- Job: joins a coater frame's long side rail to an upright that holds the cabinet covers at one corner.
- Datum: top of the floor plate, z = 0. The side rail is 40 mm high and stands on it; its outer face is x = 0.
- The upright is a flat bar 40 wide and 5 thick, also standing on the floor, with its inner face at x = 56. Both neighbours are steel and share the joint's centre line.
- The upright has M4 threads right through it, 7 mm above the floor and 8 mm to each side of the centre line. Their back ends must stay free.
- Load: covers plus a person leaning on the rim, 200 N downward at the upright.
- Indoors, with solvent vapour; the frame is painted as a whole.
- 240 a year.

The piece is a short cantilever, 56 mm long, between two steel faces it can be welded to. I saw it from 40 x 40 x 2 square tube in S235: it matches the rail's height, and a square cut is all it needs. At the upright its end meets a full face. The rail's corners are rounded to 4 mm, so its flat is 32 mm high: the tube's side walls meet it, and the weld fills the gap of 0.5 to 4 mm that the rounding leaves at the top wall.

The load acts at the middle of the upright, 58.5 mm out, so the moment is 200 x 58.5 = 11.7 N·m. With its rounded corners the tube's section modulus is about 3,470 mm³, which gives roughly 3 MPa. The 32 mm of side wall on the rail's flat would carry it alone, at about 17 MPa. Strength doesn't decide anything here.

The threads do. They lie 13 mm below and 8 mm beside the tube's axis, inside its 36 mm bore, so a tap or a long screw can come through. A solid bar would block them. The tube has no holes of its own and gets its paint with the welded frame.

CAD program (CadQuery, mm):

```python
"""Outrigger, along x. The origin is the middle of the tube: 28 mm out from the rail's face and 20 mm above the floor plate."""

import cadquery as cq

WIDTH = 585
SHEET = 1.5
FOOT_X = 210
TUBE, TUBE_WALL, TUBE_R = 40, 2, 4
UPRIGHT_T = 5
INSIDE_X = WIDTH / 2 - SHEET
UPRIGHT_X = INSIDE_X - UPRIGHT_T


def square_tube(length):
    bore = TUBE - 2 * TUBE_WALL
    inside = cq.Workplane("XY").box(length, bore, bore).edges("|X").fillet(TUBE_R - TUBE_WALL)
    return cq.Workplane("XY").box(length, TUBE, TUBE).edges("|X").fillet(TUBE_R).cut(inside)


result = square_tube(UPRIGHT_X - FOOT_X - TUBE / 2)
```
